A chiller's plastic tank stands at -5 °C in a 30 °C room, where only about 100 W of cooling is available. Its sides and floor need lagging that leaks no more than 25 W and limits condensation. In mm from the centre of the tank's underside, z up:

- Tank: 182 x 140 at the underside, corner radius 25, widening upwards by 1° per side; rim, 206 x 164, from z 194
- Tank legs, about 10 diameter, at ±50/±45, down to the case floor at z -21.3
- Wells, 13 diameter, at x ±80, y -33, with hose spigots running forwards at z -8
- Overflow spigot, 11 diameter, rearwards at x 47, z 173
- Two troughs under the rear rim, x -62 to -21, down to z 186
- Room: x ±107, y up to 85; a light bracket may lean on the front at y -83
- Fitted before the tank goes into the case
- 2,000 a year

Closed-cell foam is the choice because it takes up no condensate. At 10 mm thick it passes about 4 W/m²K, so sides and floor leak 0.15 m² x 4 x 35 K = 21 W. Half the thickness would leak more and leave a colder surface, on which more moisture condenses.

The rim is wider than the tank, so the jacket has to come on from below. It is moulded as one tub with the tank's own 1° taper, and slides freely until it seats. One piece has no joints through which moist air could reach the cold wall. Some still gets in at the openings and at the 1 mm gap under the rim, and condenses there.

The openings follow from that movement. Notches for the overflow and the troughs are open at the top edge. Two slots, 18 mm wide, run through the floor and out at the front for the wells and their hoses.

The tank's legs would carry cold down to the case floor in the open. Foam sleeves of 24 to 26 mm diameter enclose them and stand on that floor.

CAD program (FreeCAD, mm):

```python
"""Tank jacket. The origin is the centre of the tank's inside floor, 3 mm above its underside."""

import math

import FreeCAD as App
import Part
from FreeCAD import Vector

SIDES = (-1, 1)
THICK = 1.52
THIN = 1.21
PANEL_Z = 29
BASE_Z = PANEL_Z + THIN
FLOOR_Z = BASE_Z + THICK
DRAIN_X = 80
DRAIN_Z = 45
TANK_Y, TANK_Z, TANK, TANK_R, TANK_H, WALL, DRAFT = -92, 56, (176, 134), 22, 194, 3, 1
LEG = (50, 45)
SUMP_Y = -125
SPILL_X = 47
SPILL_Z = 226
JACKET = 10
JACKET_Z = 246
COIL_TUBE = (8, 0.9)
COIL_X = (-55, -28)
COIL_TOP = TANK_Z + TANK_H - COIL_TUBE[0] / 2
UP = Vector(0, 0, 1)


def block(x, y, z):
    """A box between two values on each axis."""
    size = [abs(b - a) for a, b in (x, y, z)]
    return Part.makeBox(*size, Vector(min(x), min(y), min(z)))


def outline(arcs):
    """A closed wire of arcs, each joined to the next by a line."""
    edges = []
    for i, arc in enumerate(arcs):
        following = arcs[(i + 1) % len(arcs)]
        edges += [arc, Part.makeLine(arc.Vertexes[-1].Point, following.Vertexes[0].Point)]
    return Part.Wire(edges)


def rounded_rectangle(length, width, radius, z):
    """A centred rectangle with round corners, at the height z."""
    x, y = length / 2 - radius, width / 2 - radius
    corners = ((x, y, 0), (-x, y, 90), (-x, -y, 180), (x, -y, 270))
    return outline([Part.makeCircle(radius, Vector(cx, cy, z), UP, a, a + 90) for cx, cy, a in corners])


def slot(x, y, length, width):
    """A slot along y, centred on x, y."""
    r = width / 2
    reach = length / 2 - r
    return Part.Face(outline([
        Part.makeCircle(r, Vector(x, y + reach, 0), UP, 0, 180),
        Part.makeCircle(r, Vector(x, y - reach, 0), UP, 180, 360),
    ]))


def tub(wall, top):
    """The tank's room, grown by wall, up to the height top above its floor."""
    flare = (top + wall) * math.tan(math.radians(DRAFT))
    sections = [
        rounded_rectangle(TANK[0] + 2 * grow, TANK[1] + 2 * grow, TANK_R + grow, z)
        for grow, z in ((wall, -wall), (wall + flare, top))
    ]
    body = Part.makeLoft(sections, True, True)
    return body.makeFillet(3 + wall, [e for e in body.Edges if e.CenterOfMass.z < -wall + 0.01])


SUMPS = [(s * DRAIN_X, SUMP_Y - TANK_Y, DRAIN_Z - TANK_Z) for s in SIDES]  # level, drain
JACKET_NOTCHES = [((SPILL_X - 10, SPILL_X + 10), SPILL_Z - 10), ((COIL_X[0] - 8, COIL_X[1] + 8), COIL_TOP - 8)]  # x, lowest z

top = JACKET_Z - TANK_Z
jacket = tub(WALL + JACKET, top).cut(tub(WALL, top))

feet = [Vector(i * LEG[0], j * LEG[1], FLOOR_Z - TANK_Z) for i in SIDES for j in SIDES]
for foot in feet:
    jacket = jacket.fuse(Part.makeCone(12, 13, TANK_Z - FLOOR_Z - WALL - 1, foot))  # stands on the base
    jacket = jacket.cut(Part.makeCone(6.2, 5.5, TANK_Z - FLOOR_Z, foot))

for x, y, z in SUMPS:
    jacket = jacket.cut(slot(x, y - 24, 65, 18).extrude(Vector(0, 0, -20)))

for x, z in JACKET_NOTCHES:
    jacket = jacket.cut(block(x, (0, TANK[1]), (z - TANK_Z, top)))

result = jacket.removeSplitter()
Part.show(result)
```
